This wall closes the rear of a patrol robot's welded aluminium hull, and the battery slides in and out through it. Sizes are from the robot's middle and from the ground.

- Above: the deck's underside, at 321 mm. It needs support out to about 200 mm each side, behind the rear wheels.
- In front: a belly tub 157 mm wide with its underside at 187 mm, and two rails under the deck, 50 mm high, with outer faces at ±106 mm. All are welded on.
- Behind: a gasketed door of 196 x 130 mm, centred at 252 mm. Its six M4 screws stand at ±88 mm, at heights of 198, 252 and 306 mm.
- The battery is 144 x 92 mm with its underside at 199.5 mm. The door's leads pass above it.
- Beyond ±165 mm, swinging wheel guards need everything below 260 mm.
- In a hard stop the battery pushes on the door with 400 N.
- 120 a year, outdoors.

Everything here lies in one plane, so the wall is a flat plate, laser-cut from 5052, which welds to the hull without trouble. The door's screws settle the thickness: 6 mm gives M4 threads one and a half diameters, and each carries only 400 / 6 = 67 N. No nuts are needed on the inside.

The opening is 150 x 112 mm. It clears the battery by 3 mm at each side and 3.5 mm below, and leaves 16.5 mm above for the leads. Round it the door's gasket keeps a land of 23 mm at the sides and 9 mm above and below.

Up to 15 mm below the rails the plate is as wide as the door. Above, it spreads into two wings that reach ±200 mm under the deck and stiffen its rear edge. They taper to 25 mm deep at their tips, and their lower edge stays above 280 mm where the guards swing.

The model, in CadQuery:

```python
"""Rear bulkhead. Frames the battery's door; its wings stiffen the deck behind the rear wheels.

Drawn lying flat: x runs from the robot's middle, y is the height above the ground, and z = 0 is the face toward the door.
"""

import cadquery as cq

DECK_Z = 321
RAIL, RAIL_X = (30, 50, 3), 91
FRAME_Z, BULKHEAD_T = DECK_Z - RAIL[1], 6
BELLY_Z = 187
DOOR, DOOR_Z, DOOR_WAY, DOOR_SCREW, WING = (196, 130), 252, (150, 112), (88, 54), (200, 25)  # the rear panel is the battery's door


def both_sides(points):
    """A closed outline from its right half."""
    return [*points, *[(-x, y) for x, y in points[::-1]]]


DOOR_HOLES = [(s * DOOR_SCREW[0], DOOR_Z + k * DOOR_SCREW[1]) for s in (-1, 1) for k in (-1, 0, 1)]

door_way = (
    cq.Workplane("XY")
    .center(0, DOOR_Z)
    .rect(*DOOR_WAY)
    .extrude(BULKHEAD_T)
    .edges("|Z")
    .fillet(4.5)
)

rail = RAIL_X + RAIL[0] / 2 + 3
bulkhead = (
    cq.Workplane("XY")
    .polyline(both_sides([(DOOR[0] / 2, BELLY_Z), (DOOR[0] / 2, FRAME_Z - 15), (rail, FRAME_Z - 3), (WING[0], DECK_Z - WING[1]), (WING[0], DECK_Z)]))
    .close()
    .extrude(BULKHEAD_T)
    .edges("|Z")
    .fillet(3)
    .cut(door_way)
    .faces(">Z")
    .workplane(origin=(0, 0, BULKHEAD_T))
    .pushPoints(DOOR_HOLES)
    .hole(4)
)

result = bulkhead
```
